**Background:** Gas leaving an oil diffusion pump still carries oil vapour. It rises through an upright, water-cooled vessel that catches the oil and returns it. This part is the vessel's side wall.

**Requirements** (depths from the underside of the lid)
- The lid lies on its upper end. The floor closes it at 141 mm, with a plug 69.7 mm across that rises 8 mm inside.
- The inlet spout, 47.6 mm outside and 44.6 mm inside, meets it from the side at 110.7 mm. Oil must drain off the floor into the spout.
- Four plates, 69.8 mm across, lie inside between 26.8 and 73 mm. They are cooled through this wall and need close contact with it.
- A coil of 9.5 mm water pipe, wound to 73.2 mm inside, surrounds it.
- Vacuum inside, 1 bar outside; helium-tight.
- No zinc, paint or leaded brass.
- Build rate: 300 a year.

Plates inside and a coil outside leave room for one stock tube: 73 mm across with a 1.5 mm wall. The bore of 70.0 mm leaves 0.11 mm round the plates, a gap that brazing filler can bridge, so their heat reaches the water.

The thin wall is also good for cooling. At 16 W/mK, each W/cm² costs 10,000 × 0.0015/16 = 0.9 K across it. It is still far from buckling: 2.6 × 193,000 × (1.5/73)^2.5/(141/73) = 15.7 MPa, against 0.1 MPa.

The tube is sawn to 141 mm, and one port is milled in its side. The port is 44.6 mm, the spout's own bore, so the spout seats on the outside round it. Its lowest edge lies 8 mm above the can's lower end, level with the floor's plug, and the oil runs straight out.

304L takes the welds at both ends and the spout, and needs no coating in the vacuum.

The model, in OpenSCAD:

```openscad
// Condenser can.

$fn = 192;

TUBE_WALL = 1.5;
SPOUT_Z = -407.7;
SPOUT_D = 47.625;
CAN_D = 73.025;
CAN_TOP = -297;
CAN_L = 141;
eps = 0.01;

module tube(d, length, wall = TUBE_WALL) {
    translate([0, 0, -length])
        difference() {
            cylinder(d = d, h = length);
            translate([0, 0, -eps])
                cylinder(r = d / 2 - wall, h = length + 2 * eps);
        }
}

// Drills that run outward from the axis.
module radial(d, z, angles) {
    for (a = angles)
        translate([0, 0, z])
            rotate([0, 90, a])
                cylinder(d = d, h = 200);
}

z = SPOUT_Z - CAN_TOP;
angle = 180;

difference() {
    tube(CAN_D, CAN_L);
    radial(SPOUT_D - 2 * TUBE_WALL, z, [angle]);
}
```
